In a robot joint's brake, a wave spring presses a friction lining against a toothed star. This part lies between spring and lining and keeps the lining turning with the hub.

- Hub: Ø35 with two flats, 32.8 mm apart. The part must slide along it freely.
- Lining: Ø36 to Ø45, bonded to one face.
- Spring: Ø35 to Ø45 with three waves, 120 N, on the other face.
- Torque: half of the clutch's 1.8 N·m, in shocks when the brake falls in.
- Axial room: 1 mm at most.
- The space is dry, but may see condensation.
- 1,500 pieces a year.

The spring touches at only three crests, 42 mm apart round the rim, while the lining wants even pressure. Hard-rolled 301 strip, 0.8 mm thick, keeps the crests off the lining, and it won't rust onto the hub or into the lining. But it is too thin to even out their push: under an even 120 N, or 0.95 N/mm, a rim 4.9 mm wide would bow by 0.95 × 42⁴ / (384 × 190,000 × 0.21) = 0.19 mm between crests, and the full 1 mm allowed would still leave 0.1 mm. So the lining bears mostly under the crests and wears there first. The clutch still slips at its 1.8 N·m, which hangs on the spring's force and the lining's radius, not on how the pressure is shared round the rim. Wear slackens the spring, though, so the slip torque must be checked again at service.

The rim is Ø45, to back the whole lining. The hole is Ø35.2 with two flats 33.0 mm apart, which leaves 0.1 mm a side to slide. Each flat bears near its ends, about 6 mm from its middle, so 0.9 N·m puts 900 / (2 × 6.1) = 74 N on each of two edges. Hard strip bears these knocks without the corners rolling over.

It is laser cut, since 1,500 a year don't call for a punch, and the outline can't distort as it might in hardening. Tumbling takes off the burrs, which would otherwise lift the lining or catch on the hub.

The model, in CadQuery:

```python
"""Large thrust washer."""

import cadquery as cq

THRUST_T = 0.8
STAR_SEAT = 35
CLUTCH = 45
CLIP_GROOVE = 33  # DIN 471
HUB_FLATS = CLIP_GROOVE - 0.2  # across the two flats that drive the thrust washer
STAR_PLAY = 0.2

hole = (
    cq.Workplane("XY")
    .circle((STAR_SEAT + STAR_PLAY) / 2)
    .extrude(THRUST_T)
    .intersect(cq.Workplane("XY").rect(HUB_FLATS + STAR_PLAY, CLUTCH).extrude(THRUST_T))
)
washer = cq.Workplane("XY").circle(CLUTCH / 2).extrude(THRUST_T).cut(hole)

result = washer
```
